Where a servo's lead leaves the case, something has to keep pulls off the solder joints and sharp bends off the wires. The lead is three 1.2 mm wires side by side; from its axis at the case's outer face, it passes a 0.8 mm wall through a window 4.6 mm wide and 2.1 high, which is split near its top so that two case parts close on it. Inside, a circuit board begins 2.3 mm behind the outer face and the floor lies 1.5 mm below the axis; outside there is room for 7 mm. The yearly need is 30,000.

The case already closes round the window, so it can do the clamping. I make the boot of soft TPE with a neck 2.3 mm high for the 2.1 mm opening. As the case closes, it squeezes the neck by 0.2 mm and presses it on the wires.

A flange inside, 5.3 x 2.9 mm and 0.7 thick, keeps the boot from being pulled out. It ends 1.4 mm behind the outer face, clear of the board. The groove between flange and root is 0.7 mm long on a 0.8 mm wall, so it sits tight.

Outside, the boot is 6 mm long and tapers from 4.2 to 2.8 mm in height, so it gets more flexible toward the tip and spreads the bend. The slot for the wires is 3.6 x 1.2 mm, formed by a side core. The mould parts at half height, with 4 degrees of draft on the sides and a fine ridge along the seam.

The part in CadQuery (millimetres):

```python
"""Cable boot."""

import math
import cadquery as cq

EDGE_R = 0.3
WIRE_D = 1.2
BOOT_LENGTH, BOOT_ROOT, BOOT_TIP, BOOT_R, BOOT_DRAFT = 6, (6, 4.2), (5.7, 2.8), 0.45, 4
BOOT_SEAM = (0.08, 0.15)  # a fine ridge at half height, along both sides and round the tip: how proud and how wide
BOOT_WINDOW, BOOT_FLANGE, BOOT_FLANGE_THICK = (4.6, 2.1), (5.3, 2.9), 0.7
BOOT_SQUEEZE, BOOT_GROOVE = 0.2, 0.7  # the case screws clamp the boot's neck, and with it the lead


def boot_section(size):
    """The boot across the lead: its sides lean in from the parting line."""
    y, z = size[0] / 2, size[1] / 2
    lean = z * math.tan(math.radians(BOOT_DRAFT))
    points = [(y, 0), (y - lean, z), (lean - y, z), (-y, 0), (lean - y, -z), (y - lean, -z), (y, 0)]
    return cq.Sketch().polygon(points).vertices("not (<X or >X)").fillet(BOOT_R).reset()


def make_boot():
    """Origin on the lead's axis, at the case's end wall."""
    boot = (
        cq.Workplane("YZ")
        .placeSketch(
            boot_section(BOOT_ROOT),
            boot_section(BOOT_TIP).moved(cq.Location(cq.Vector(0, 0, BOOT_LENGTH))),
        )
        .loft(ruled=True)
        .faces(">X")
        .edges()
        .fillet(EDGE_R)
    )

    # Seam
    root, tip, end = BOOT_ROOT[0] / 2 + BOOT_SEAM[0], BOOT_TIP[0] / 2 + BOOT_SEAM[0], BOOT_LENGTH + BOOT_SEAM[0]
    seam = (
        cq.Workplane("XY")
        .polyline([(0, -root), (end, -tip), (end, tip), (0, root)])
        .close()
        .extrude(BOOT_SEAM[1] / 2, both=True)
        .edges("|Z and >X")
        .fillet(EDGE_R + BOOT_SEAM[0])
    )

    # The case's wall lies in the groove between root and flange
    neck = cq.Workplane("YZ").rect(BOOT_WINDOW[0], BOOT_WINDOW[1] + BOOT_SQUEEZE).extrude(-BOOT_GROOVE)
    flange = (
        cq.Workplane("YZ", origin=(-BOOT_GROOVE, 0, 0))
        .rect(*BOOT_FLANGE)
        .extrude(-BOOT_FLANGE_THICK)
        .edges("|X")
        .fillet(EDGE_R)
    )

    lead_slot = cq.Workplane("YZ").slot2D(3 * WIRE_D, WIRE_D).extrude(end, both=True)
    return boot.union(seam).union(neck).union(flange).cut(lead_slot)


result = make_boot()
```
